Each side of a robot's forearm is closed by a cover, and one design should serve both. Datum: the wrist's pitch axis, x forward.

The forearm's seat runs from x -233 to a round nose of 41 mm radius about the datum. It is 91 mm high up to x -110, then tapers into the nose. The forearm's sides are drafted: at its middle plane these are 42 mm and 93 mm. M3 threads are at (-227, ±40.5), (-122, ±40.5), (-58, ±38.7), (-18, ±36.9), (20, ±30) and (36, 0). A gasket fills 0.8 mm.

Under one cover, belt pulleys up to 28 mm across stand 8.5 mm above the seat, at x 0 and x -120. Round the one at x 0, six M3 screw heads stand 2 mm above the seat, out to a radius of 31 mm. Under the other, a loose turn of cable stands 7 mm high.

The seat is 52 mm from the forearm's middle plane. Behind it the forearm bulges to 65 mm with a radius of 119 mm, and the cover should carry that line on. It must keep out hose water. We need 4,000 a year.

Seat and screws are symmetrical about the forearm's centre line, so a cover that is symmetrical too fits either side, and one die makes all 4,000.

It is die cast in A380 with a 2.5 mm roof. The outside is a vault of 119 mm radius that ends in a dome over the wrist axis. It rises 12.2 mm above the cover's own seat, which with 52 mm and the gasket makes 65. Inside, 9.7 mm remain at the middle, against the 7.7 mm that the pulleys need above the gasket.

At its long edges the vault is only a few millimetres high, too low for notches in a side wall. The screws therefore sit in 6 mm counterbores sunk from outside, with 2.2 mm of metal left under their heads. Along the sides and nose the rim is nearly 9 mm wide, so the holes lie outside the sealed room. Counterbores of 7 mm would leave only 0.7 mm of metal toward that room, and a cutter would go through the casting's dense skin, so hose water might seep through pores. At 6 mm they still take the 5.5 mm screw heads and leave 1.2 mm, and the die forms them, with 2 degrees of draft, so that they keep their skin. It also forms the two blind spare seats beside the wrist axis, which come within 1.3 mm of the room. The seat is faced flat after casting.

The part in CadQuery (millimetres):

```python
"""Forearm cover, outside up: its own seat is on z = 0, the wrist's pitch axis at x = 410, and y runs along the seat's height."""

import math
import cadquery as cq

FOREARM = 410
COVER_WALL = 2.5
COVER_STOCK = 0.8
GASKET_GAP = 0.8
CLEARANCE = {3: 3.4, 4: 4.5, 5: 5.5, 6: 6.6, 8: 9, 10: 11}

SPLICE_X, FORE_H, FORE_CROWN, CROWN_R = 176, 46.5, 65, 119
FORE_X = SPLICE_X + GASKET_GAP
NOSE_R = 42
FORE_SEAT = 52
WAIST_X, WAIST_R = 300, 600  # where and how gently the forearm starts to taper


def fore_side(less, start):
    """The forearm's side outline (X, Y) from start to the nose, so much smaller at its edges."""
    high, nose = FORE_H - less, NOSE_R - less
    centre, reach = cq.Vector(WAIST_X, FORE_H - WAIST_R), cq.Vector(FOREARM - WAIST_X, WAIST_R - FORE_H)
    angle = math.atan2(reach.y, reach.x) + math.acos((WAIST_R - NOSE_R) / reach.Length)
    out = cq.Vector(math.cos(angle), math.sin(angle))
    a, b = centre + out * (WAIST_R - less), cq.Vector(FOREARM, 0) + out * nose
    return (
        cq.Workplane("XY", origin=(0, 0, -COVER_STOCK))
        .moveTo(start, high)
        .lineTo(start, -high)
        .lineTo(WAIST_X, -high)
        .tangentArcPoint((a.x, -a.y), relative=False)
        .lineTo(b.x, -b.y)
        .threePointArc((FOREARM + nose, 0), (b.x, b.y))
        .lineTo(a.x, a.y)
        .tangentArcPoint((WAIST_X, high), relative=False)
        .close()
    )


# 4.8 inside the cover's outline
FORE_COVER_SCREWS = [(x, way * y) for x, y in ((183, 40.5), (288, 40.5), (352, 38.7), (392, 36.9), (430, 30)) for way in (1, -1)] + [(446, 0)]
COVER_RIM = 3.5
FORE_COVER_FLANGE, SPARE_SEATS = 2.2, [(FOREARM, 71 / 2), (FOREARM, -71 / 2)]


def crown(less):
    """A barrel vault along the forearm that ends in a dome over the wrist axis."""
    radius, centre = CROWN_R - less, FORE_CROWN - FORE_SEAT - GASKET_GAP - CROWN_R
    middle = radius * math.sqrt(0.5)
    return (
        cq.Workplane("XY", origin=(0, 0, centre))
        .lineTo(0, radius)
        .lineTo(FOREARM, radius)
        .threePointArc((FOREARM + middle, middle), (FOREARM + radius, 0))
        .close()
        .revolve(360, (0, 0), (1, 0))
    )


outer = fore_side(1.2, FORE_X).extrude(14, taper=2).intersect(crown(0))
# the die forms the screw seats, 6 wide at their floor, and the spare seats, 5 wide, so that they keep their skin
outer = (
    outer.copyWorkplane(cq.Workplane("XY", origin=(0, 0, FORE_COVER_FLANGE + 7)))
    .pushPoints(FORE_COVER_SCREWS)
    .circle(6.5 / 2)
    .cutBlind(-7, taper=2)
)
outer = (
    outer.copyWorkplane(cq.Workplane("XY", origin=(0, 0, FORE_COVER_FLANGE + 6)))
    .pushPoints(SPARE_SEATS)
    .circle(5.3 / 2)
    .cutBlind(-4, taper=2)
)

room = fore_side(10, FORE_X + COVER_RIM).extrude(14, taper=4).intersect(crown(COVER_WALL))

# everything below the seat is faced off
seat = cq.Workplane("XY", origin=(FOREARM - 100, 0, 0)).rect(300, 100).extrude(-COVER_STOCK - 1)
cover = outer.cut(room).cut(seat)

result = (
    cover.copyWorkplane(cq.Workplane("XY"))
    .pushPoints(FORE_COVER_SCREWS)
    .circle(CLEARANCE[3] / 2)
    .cutBlind(FORE_COVER_FLANGE + 3)
)
```
